A power capacitor, 125 mm across, 200 mm high and 2.9 kg, has a single M12 stud in the middle of its base. Its nut can't be reached once the capacitor stands in the cabinet, yet each capacitor must come out alone from the front. Provide the piece that joins it to its sheet-metal shelf. The shelf has a 30 mm opening under the stud for the nut, and will be drilled elsewhere to suit, for 5.5 mm tapping screws. A rear capacitor is drawn out between two front ones that leave 129 mm. The stud also earths the can, so the joint must conduct. Transport may shake the cabinet with 1 g. Four are used in each cabinet, 600 a year.

The nut is tightened on the bench, and the shelf screws must lie where a screwdriver reaches them: in front of the can. A flat plate does both.

It is 2 mm galvanised steel, 90 x 126 mm, with a 13 mm hole for the stud. The zinc conducts, so stud, plate and shelf are one earth path without a wire. Two 6 mm holes lie 68 mm in front of the stud and 36 mm to each side. That is 77 mm from the can's axis, so the screw heads stand clear of its 62.5 mm radius.

The plate reaches 76 mm forward and 50 mm back. If 1 g tips the can forward about the front edge, its own weight holds most of the moment, and the two screws share about 90 N. At 90 mm the plate is narrower than the can, so it never limits the way out between the front capacitors. It is laser cut and tumbled, with no folds.

The model, in build123d:

```python
"""Capacitor foot. The can is bolted to it on the bench; two screws in front of the can free both."""

from build123d import *

SHEET = 2  # the plate's thickness
PASS = 6
CAN_STUD = 12
CAN_FOOT_W = 90
CAN_FOOT_Y = (-76, 50)
CAN_FOOT_SCREWS = [(-36, -68), (36, -68)]
CENTRE = ((0, 0),)


def pad(w, h, r, z, at=CENTRE, mode=Mode.ADD):
    """Rounded rectangles, extruded between the heights z."""
    with BuildSketch(Plane.XY.offset(min(z))) as outline:
        with Locations(*at):
            RectangleRounded(w, h, r)
    extrude(outline.sketch, amount=abs(z[1] - z[0]), mode=mode)


def drill(d, at=CENTRE, plane=Plane.XY, depth=None):
    """Holes square to a plane: through, or to a depth."""
    with Locations(*[plane.location * Pos(*p) for p in at]):
        Hole(d / 2, depth)


with BuildPart() as part:
    pad(CAN_FOOT_W, CAN_FOOT_Y[1] - CAN_FOOT_Y[0], 5, (0, SHEET), [(0, sum(CAN_FOOT_Y) / 2)])
    drill(CAN_STUD + 1)
    drill(PASS, CAN_FOOT_SCREWS)

result = part.part
```
